Three of these support a glass culture vessel on the bench, 900 a year in all, and go through the autoclave with it at 121 °C. Measured from the vessel's axis and the bench, the upper end sits in an upright 8.3 mm hole at radius 84 mm, through a steel ring that lies from 245 to 251 mm high and whose top must stay flat; a hoop of 4 mm wire, 78 mm in radius to the wire's middle, touches the inner side at 46 mm. The lower end takes a push-on rubber foot for 8 mm rod, with 2.7 mm of rubber under the rod and a sole slanted by 5°, and the feet must stay within 95 mm of the axis; the filled vessel weighs 100 N, and before it tips a side push can put 20 N on one foot.

Ring hole and foot both suit 8 mm rod, so the leg is a length of 316L rod with a single bend, which steam does not rust and which welds to ring and hoop.

The worst load is the side push on one foot, with a lever of about 242 mm up to the ring: 20 x 242 / 50.3 = 96 MPa, about half of what makes 316L yield.

The rod runs straight down for 220 mm from the ring's top, then turns 5° outward. The foot's slanted sole asks for that angle; on an upright end it would stand on its edge. The bend starts 31 mm above the bench, 13 mm below the hoop, so both welds are on straight rod.

The bend's radius is 16 mm, two rod diameters. After it 27 mm of straight rod remain, enough for the foot to grip. The end comes out 2.4 mm further from the axis than the top, and the foot stays within its limit.

CAD program (OpenSCAD, mm):

```openscad
// Leg, drawn upside down: z = 0 is its upper end, level with the ring's top,
// z runs down toward the bench and x points away from the vessel's axis.

$fn = 96;

LEG_D = 8;
LEG_PATH = [220, [5, 16], 27];  // straight lengths and [angle, radius] bends
BEND_STEP = 1;                  // degrees per segment of a bend

// Direction across the rod, in x and z, at a tilt from the z axis toward x.
function across(tilt) = [cos(tilt), -sin(tilt)];

// Centres and tilts of the sections along the path, after its start.
function stations(path, at = [0, 0], tilt = 0, i = 0) =
    i == len(path) ? [] :
    let (
        move = path[i],
        bend = is_list(move),
        steps = bend ? ceil(move[0] / BEND_STEP) : 1,
        added = bend
            ? let (centre = at + move[1] * across(tilt))
              [for (k = [1 : steps])
                  let (t = tilt + move[0] * k / steps)
                  [centre - move[1] * across(t), t]]
            : [[at + move * [sin(tilt), cos(tilt)], tilt]],
        end = added[steps - 1]
    )
    concat(added, stations(path, end[0], end[1], i + 1));

// Rod that starts up the z axis and bends toward x.
module bent(path, d) {
    n = $fn;
    sections = concat([[[0, 0], 0]], stations(path));
    last = len(sections) - 1;

    points = [
        for (s = sections, k = [0 : n - 1])
            let (
                a = 360 * k / n,
                p = s[0] + d / 2 * cos(a) * across(s[1])
            )
            [p[0], d / 2 * sin(a), p[1]]
    ];
    sides = [
        for (j = [0 : last - 1], k = [0 : n - 1])
            let (next = (k + 1) % n)
            [j * n + k, (j + 1) * n + k, (j + 1) * n + next, j * n + next]
    ];
    start_cap = [for (k = [0 : n - 1]) k];
    end_cap = [for (k = [n - 1 : -1 : 0]) last * n + k];

    polyhedron(points, concat([start_cap], sides, [end_cap]), convexity = 4);
}

bent(LEG_PATH, LEG_D);
```
